This shaft joins the fork of a small robot bicycle to its steering pulley. Datum: top face of the fork's crown, on the steering axis; heights run up from it.

- Crown: 8 mm thick, with a D-shaped socket through it, 10.2 mm across, its flat 3.9 mm from the axis. The joint carries the steering torque and the robot's weight.
- Two ball bearings of 5 mm bore: lower face at 1 mm, upper face at 19.2 mm. The shaft must slide through both by hand. Below, it may touch only the inner ring, 6.9 mm across.
- Pulley of 5 mm bore from 21.4 to 37.9 mm, with two M4 set screws at right angles at 25 mm, one in line with the socket's flat.
- Split lock washer of 5.1 mm bore between the upper bearing and the pulley, pressed to 2.2 mm; it preloads the bearings with about 40 N.
- Load: 104 N square to the axis, 42.5 mm below the datum, in wall knocks many times a week; steering torque up to 0.28 N m.
- Indoor air; 300 a year.

The bearings fix the diameter at 5 mm, so strength has to come from the steel. In the middle of the lower bearing, 46 mm from the load, a knock gives 104 × 46 / 12.1 = 395 MPa. Stainless 303 yields at about 240 MPa. Heat-treated 42CrMo4 yields above 650 MPa; it rusts, so it is oiled.

The shaft is turned to 4.98 mm to slide through the bearings. Its foot is 10 mm across and 8 mm long, which spreads the knock in the crown. A flat, 1.2 mm deep, turns the fork. Epoxy fills the 0.1 mm gap round the foot and holds it in the crown, so the foot is glued in before the shaft is oiled. A 12 mm collar, 0.5 mm thick, takes the weight on the crown, and a 7 mm shoulder above it meets only the bearing's inner ring.

A milled flat, 6 mm long and 0.5 mm deep, takes one set screw. The sharp step at the shoulder raises the stress there, so repeated knocks need a test.

The model, in FreeCAD:

```python
"""Stem. Its origin is in the foot's lower face, 8 mm below the top of the crown, and z runs up. Its flats face +x. The foot spreads a knock in the fork's crown, its flat turns the fork, and the collar takes the weight"""

import FreeCAD as App
import Part
from FreeCAD import Vector

LEAD_IN = 0.3
STEM_D = 4.98
SHAFT_SLIP_BORE = 5
SHAFT_FLAT = 0.5
BEARING_FLANGE_T = 1
RING_D = 7
RING_T = 1
NOSE_UNDER = 44.5
NOSE_SEAT = 60.7
CROWN_T = 8
CROWN_TOP = NOSE_UNDER - BEARING_FLANGE_T - RING_T
STEM_FOOT = CROWN_TOP - CROWN_T
STEM_L = 47
STEM_FLAT_L = 6
FOOT_D, FOOT_FLAT, COLLAR_D, COLLAR_T = 10, 1.2, 12, 0.5
LOCK_WASHER_H = 2.2
FLANGE_T = 1
STEER_PULLEY = dict(teeth=30, bore=SHAFT_SLIP_BORE, flange=22, hub=16, hub_l=7.3, gap=7.2, screw=4)
STEER_PULLEY_H = NOSE_SEAT + BEARING_FLANGE_T + LOCK_WASHER_H


def screw_height(pulley):
    return (pulley["hub_l"] + (FLANGE_T if pulley["hub"] == pulley["flange"] else 0)) / 2


STEM_FLAT_AT = STEER_PULLEY_H - STEM_FOOT + screw_height(STEER_PULLEY)


def shaft_flat(shape, radius, depth, middle, length, angle=0):
    """A flat for a set screw, facing that many degrees from +x."""
    box = Part.makeBox(2 * depth, 2 * radius, length, Vector(radius - depth, -radius, middle - length / 2))
    box.rotate(Vector(0, 0, 0), Vector(0, 0, 1), angle)
    return shape.cut(box)


stem = Part.makeCylinder(STEM_D / 2, STEM_L)
stem = stem.multiFuse([
    Part.makeCylinder(FOOT_D / 2, CROWN_T),
    Part.makeCylinder(COLLAR_D / 2, COLLAR_T, Vector(0, 0, CROWN_T)),
    Part.makeCylinder(RING_D / 2, RING_T, Vector(0, 0, CROWN_T)),
]).removeSplitter()
ends = [e for e in stem.Edges if min(abs(e.CenterOfMass.z), abs(e.CenterOfMass.z - STEM_L)) < 0.01]
stem = stem.makeChamfer(LEAD_IN, ends)
stem = shaft_flat(stem, STEM_D / 2, SHAFT_FLAT, STEM_FLAT_AT, STEM_FLAT_L)
stem = shaft_flat(stem, COLLAR_D / 2, (COLLAR_D - FOOT_D) / 2 + FOOT_FLAT, 0, 2 * (CROWN_T + RING_T))

result = stem.removeSplitter()
Part.show(result)
```
